Two guide rails of a hand tile cutter are held above its steel deck, at each end, by this piece. The same piece must serve both ends.

Datum: the M8 bolt's axis where it meets the deck; "inward" is toward the tile.
- Rails: 16 mm tubes, 43 mm between centres, 57 mm above the deck. They end 12.75 mm outward of the bolt and must be trapped endways without fasteners.
- The carriage on the rails stops against this piece 4.5 mm outward of the bolt.
- Deck: 2 mm sheet, with a hole for the bolt and two 5.3 mm holes 15.5 mm to each side of it. A 24 mm washer sits underneath.
- The deck is flat to 19 mm inward. Bench bolts need everything kept within 38 mm of the centre line.
- Pull: 630 N upward, shared by the rails.
- Aligned without measuring. 80,000 a year.

At 80,000 a year, a shape with two sockets, legs and locating pegs suits die-cast A380, with only the sockets and the bolt seat machined.

Each socket is bored 16.1 mm, a slip fit on the tube, and 8.5 mm deep. Its closed floor traps the rail once both ends are bolted down. Two 5 mm pips under the sole drop into the deck's holes and set the direction; they stand 13 mm from the bolt's axis at their inner edge, so they clear the washer.

Two legs taper from a 27.5 mm sole to the 11 mm sockets. The window between them gives access to the bolt and draws out along the rails, with 2° of draft. The sole is 4 mm thick: 630 N across the 35 mm window gives 5,510 N mm, over 49 mm³ beside the hole, about 112 MPa. A380 yields at about 160 MPa.

The part in CadQuery (millimetres):

```python
"""Support."""

import math

import cadquery as cq

DECK_Z = 17
BOLT_X, BOLT_HOLE = 240, 9  # one M8 bolt a support
PIP_Y = 15.5
PIP_D = 5
PIP_H = 2.5
DRAFT, CORE_DRAFT, POCKET_DRAFT = 1.5, 2, 4
STOCK = 0.2  # left on the window's floor, for machining the bolt's seat
RAIL_Y = 21.5
RAIL_Z = 74
SOCKET_OD, SOCKET_L = 21.5, 11
SOCKET_D, SOCKET_DEPTH = 16.1, 8.5  # slip fit on 16 mm tube
SUPPORT_X, SUPPORT_H = 255.5, RAIL_Z - DECK_Z
SUPPORT_PARTING = 2
SOLE_L, SOLE_W, SOLE_T, LEG_T = 27.5, 42, 4, 3.5
YOKE_TOP, YOKE_DROP, YOKE_WALL, YOKE_BLEND = 2, 14, 3.5, 5
BOLT_AT = SUPPORT_X - BOLT_X
SPOT_W, SPOT_R, SPOT_X = 24, 4, 6  # flat seat for the bolt's head


def make_outline(x, inset=0.0):
    """The support's outline at x, drawn in by the draft."""
    socket_r = SOCKET_OD / 2
    top = SUPPORT_H + YOKE_TOP
    side = SOLE_W / 2 - inset
    bottom = top - RAIL_Z + inset

    # centres of the blends under the socket and on top of the yoke
    leg_r = 1.5
    leg_y = SOLE_W / 2 + leg_r
    leg_z = SUPPORT_H - math.sqrt((socket_r + leg_r) ** 2 - (leg_y - RAIL_Y) ** 2)
    yoke_z = top + YOKE_BLEND
    yoke_y = RAIL_Y - math.sqrt((socket_r + YOKE_BLEND) ** 2 - (yoke_z - SUPPORT_H) ** 2)

    # where the blends meet the socket
    k = (socket_r - inset) / (socket_r + leg_r)
    low_y, low_z = RAIL_Y + k * (leg_y - RAIL_Y), SUPPORT_H + k * (leg_z - SUPPORT_H)
    k = (socket_r - inset) / (socket_r + YOKE_BLEND)
    high_y, high_z = RAIL_Y + k * (yoke_y - RAIL_Y), SUPPORT_H + k * (yoke_z - SUPPORT_H)

    return (
        cq.Workplane("YZ", origin=(x, 0, 0))
        .moveTo(-side, bottom)
        .lineTo(side, bottom)
        .lineTo(side, leg_z)
        .tangentArcPoint((low_y, low_z), relative=False)
        .tangentArcPoint((high_y, high_z), relative=False)
        .tangentArcPoint((yoke_y, top - inset), relative=False)
        .lineTo(-yoke_y, top - inset)
        .tangentArcPoint((-high_y, high_z), relative=False)
        .tangentArcPoint((-low_y, low_z), relative=False)
        .tangentArcPoint((-side, leg_z), relative=False)
        .close()
        .val()
    )


def make_drafted(length, draft):
    """The outline drawn out from the parting plane, narrowing as it goes."""
    inset = abs(length) * math.tan(math.radians(draft))
    wires = [make_outline(SUPPORT_PARTING), make_outline(SUPPORT_PARTING + length, inset)]
    return cq.Workplane(obj=cq.Solid.makeLoft(wires, True))


def make_window():
    """The room between a support's legs."""
    height = SUPPORT_H - YOKE_DROP - SOLE_T
    profile = cq.Sketch().rect(SOLE_W - 2 * LEG_T, height).vertices().fillet(2.5)
    return (
        cq.Workplane("YZ", origin=(SOLE_L, 0, SOLE_T + STOCK + height / 2))
        .placeSketch(profile)
        .extrude(-SOLE_L, taper=CORE_DRAFT)
    )


def make_bolt_core():
    return cq.Workplane(
        obj=cq.Solid.makeCone(BOLT_HOLE / 2 + 0.25, BOLT_HOLE / 2, SOLE_T + 1, pnt=cq.Vector(BOLT_AT, 0, 0))
    )


def make_pips():
    return (
        cq.Workplane("XY")
        .pushPoints([(BOLT_AT, -PIP_Y), (BOLT_AT, PIP_Y)])
        .circle(PIP_D / 2)
        .extrude(-PIP_H, taper=POCKET_DRAFT)
    )


def make_support_casting():
    """x runs from the outer face toward the rails, z up from the sole."""
    support = make_drafted(SOLE_L, DRAFT).union(make_drafted(-SUPPORT_PARTING, POCKET_DRAFT))
    support = support.faces("<X").edges().fillet(1.5)

    # flat sole, and legs that taper from it to the sockets
    neck = SUPPORT_H - SOCKET_OD / 2 - 1
    side = (
        cq.Sketch()
        .polygon([
            (-1, 0), (SOLE_L, 0), (SOLE_L, SOLE_T + 1), (SOCKET_L, neck),
            (SOCKET_L, RAIL_Z), (-1, RAIL_Z), (-1, 0),
        ])
        .vertices(cq.selectors.BoxSelector((0, 1, -1), (SOLE_L + 1, SUPPORT_H, 1)))
        .fillet(3)
    )
    support = support.intersect(cq.Workplane("XZ").placeSketch(side).extrude(SOLE_W, both=True))
    support = support.cut(make_window())

    # the yoke is cored out between the sockets
    pocket = cq.Sketch().rect(2 * RAIL_Y - SOCKET_OD - 1, 2 * YOKE_DROP).vertices().fillet(2.5)
    support = support.cut(
        cq.Workplane("YZ", origin=(SOCKET_L + 2, 0, SUPPORT_H + YOKE_TOP - YOKE_WALL - YOKE_DROP))
        .placeSketch(pocket)
        .extrude(YOKE_WALL - SOCKET_L - 2, taper=POCKET_DRAFT)
    )
    support = support.edges(
        cq.selectors.BoxSelector(
            (YOKE_WALL - 0.05, -RAIL_Y / 2, SUPPORT_H - YOKE_DROP + 1),
            (YOKE_WALL + 0.05, RAIL_Y / 2, SUPPORT_H),
        )
    ).fillet(1)

    return support.cut(make_bolt_core()).union(make_pips())


sockets = (
    cq.Workplane("YZ", origin=(SOCKET_L, 0, SUPPORT_H))
    .pushPoints([(-RAIL_Y, 0), (RAIL_Y, 0)])
    .circle(SOCKET_D / 2)
    .extrude(-SOCKET_DEPTH)
)
spot = (
    cq.Workplane("YZ", origin=(SPOT_X, 0, SOLE_T + SPOT_R))
    .slot2D(SPOT_W, 2 * SPOT_R)
    .extrude(SOLE_L)
)

result = make_support_casting().cut(sockets).cut(spot)
```
